This part joins a rover's round boom to the long bar that carries its cutters, and houses the gears between them. The front mates with a round-ended plate, 1,172 × 290 mm, with M8 holes at x = 0, ±294 and ±441, y = ±133, and at x = ±574, y = 0; 8 mm pins stand at (147, 133) and (−147, −133). The rear, 344 mm behind, takes a 380 mm collar with a 303.7 mm spigot and six M10 holes on a 358 mm circle, the first 30° from the long axis. Twelve M12 screw heads, 18 mm across on a 280 mm circle, stand on the front of the spigot and reach 16 mm in from the rear. Four gears, 214 mm across at x = ±147 and ±441, reach 35 mm in from the front. Arms along the long axis, out to x = ±460, reach 81 mm. The boom passes 1 kN of thrust and 800 Nm of torque. It overhangs, so weight counts. Two a year.

The shape changes from a long bar to a circle, with room inside for gears. A hollow sand casting in A356 gives that in one piece. Milled from solid, nearly all of the block would become chips.

From the front the walls run almost straight for 122 mm, which clears the 81 mm arms, and then sweep in to the round end. They are 5 mm thick, about what sand casting fills reliably over this length. Strength doesn't ask for more: just ahead of the round flange, 800 Nm gives 800,000 / (2 × 130,000 × 5) = 0.6 MPa of shear.

The front flange is 24 mm wide, with the M8 threads in its middle. Its opening still leaves 14 mm round the gears. The rear flange is 32 mm deep, for M10 threads of 22 mm, and its 304 mm bore centres the collar. A bore 6 mm deep would do for that, but ahead of it the hole would stay as cast, 300 mm wide, and clear the M12 heads by 150 − (140 + 9) = 1 mm; a sand-cast face can lie 1 to 2 mm out, so the heads could foul it. The 304 mm bore therefore runs through all 32 mm of the flange, which leaves 152 − 149 = 3 mm. A small bead runs round where the sweep begins. One core forms the inside and both flanges, and only the faces, bore and holes are machined.

The model, in CadQuery:

```python
"""Neck."""

import math
import cadquery as cq

PITCH = {3: 0.5, 4: 0.7, 5: 0.8, 6: 1, 8: 1.25, 10: 1.5, 12: 1.75, 20: 2.5}  # ISO 261
STOCK = 2
CUTTER_PITCH = 294
CUTTER_D, CARRIER_X, CARRIER_T, NECK_WALL, NECK_BEAD = 290, -2272, 15, 5, 1.5
CARRIER_L, NECK_X0 = 3 * CUTTER_PITCH + CUTTER_D, CARRIER_X + CARRIER_T
NECK = [(-2135, 583, 142), (-2112, 575, 142), (-2090, 548, 142), (-2068, 495, 144), (-2045, 420, 149), (-2020, 345, 155),
        (-1995, 282, 165), (-1970, 238, 177), (-1945, 216, 190), (-1925, 206, 194), (-1911, 195, 193)]  # x, half length, half width
NECK_X1, NECK_FLANGE, NECK_BORE, NECK_BOLTS = -1913, 24, 304, (358, 6, 30)
NECK_COLLAR_D = 380
CARRIER_EDGE = 12


def circle_of(pattern):
    """Points on a bolt circle (diameter, count, first angle)."""
    d, count, first = pattern
    angles = [math.radians(first + 360 * k / count) for k in range(count)]
    return [(d / 2 * math.cos(a), d / 2 * math.sin(a)) for a in angles]


def spots(points):
    """Points of the XY plane in the coordinates of FRONT, whose y runs along -y."""
    return [(x, -y) for x, y in points]


def bore(body, plane, points, d, depth):
    return body.copyWorkplane(cq.Workplane(plane)).pushPoints(points).hole(d, depth)


def tapped(body, plane, points, m, depth):
    body = bore(body, plane, points, m, depth)
    return bore(body, plane, points, m - PITCH[m], depth + 2.5 * PITCH[m])


RIM_Y = CUTTER_D / 2 - CARRIER_EDGE
CARRIER_BOLTS = [(k * CUTTER_PITCH, s * RIM_Y) for k in (-1.5, -1, 0, 1, 1.5) for s in (-1, 1)] + [(s * (CARRIER_L / 2 - CARRIER_EDGE), 0) for s in (-1, 1)]
CARRIER_DOWELS = [(s * CUTTER_PITCH / 2, s * RIM_Y) for s in (-1, 1)]
NECK_L = NECK_X1 - NECK_X0
NECK_BORE_L = NECK_X1 - NECK[-3][0] + 1  # right through the rear flange, to clear the M12 heads
FRONT = cq.Plane(origin=(0, 0, 0), xDir=(1, 0, 0), normal=(0, 0, -1))
REAR = cq.Plane(origin=(0, 0, NECK_L), xDir=(1, 0, 0), normal=(0, 0, 1))


def stadium(x, length, width):
    return cq.Workplane("XY", origin=(0, 0, x - NECK_X0)).slot2D(2 * length, 2 * width).val()


def loft(rows, ruled=False):
    return cq.Workplane(obj=cq.Solid.makeLoft([stadium(*row) for row in rows], ruled))


def neck_outer():
    x, length, width = NECK[0]  # a bead runs round the bar where the flare begins
    bead = [(x + along, length + rise, width + rise) for along, rise in ((-3, -2), (-1, NECK_BEAD), (1, NECK_BEAD), (3, -2))]
    return (
        loft(NECK)
        .union(loft([(NECK_X0, CARRIER_L / 2, CUTTER_D / 2), NECK[0]]))
        .union(loft(bead, ruled=True))
    )


def neck_room():
    def slope(k, i):
        return (NECK[k + 1][i] - NECK[k - 1][i]) / (NECK[k + 1][0] - NECK[k - 1][0]) if k else 0

    rows = [(row[0], *[row[i] - NECK_WALL * math.hypot(1, slope(k, i)) for i in (1, 2)]) for k, row in enumerate(NECK[:-2])]
    mouth = CARRIER_L / 2 - 2 * CARRIER_EDGE, CUTTER_D / 2 - 2 * CARRIER_EDGE
    skirt = CARRIER_L / 2 - NECK_WALL - 1, CUTTER_D / 2 - NECK_WALL - 1
    entry = [(NECK_X0 - STOCK, *mouth), (NECK_X0 + NECK_FLANGE - 4, *mouth), (NECK_X0 + NECK_FLANGE + 8, *skirt), rows[0]]
    return loft(rows).union(loft(entry, ruled=True))


neck = neck_outer().cut(neck_room())

# Round machined seats
neck = neck.cut(cq.Workplane(REAR).circle((NECK_COLLAR_D + 20) / 2).extrude(STOCK))
neck = neck.cut(cq.Workplane(REAR).circle(NECK_BORE / 2).extrude(-NECK_BORE_L))

neck = tapped(neck, FRONT, spots(CARRIER_BOLTS), 8, 17)
neck = bore(neck, FRONT, spots(CARRIER_DOWELS), 8, 10)
neck = tapped(neck, REAR, circle_of(NECK_BOLTS), 10, 22)

result = neck
```
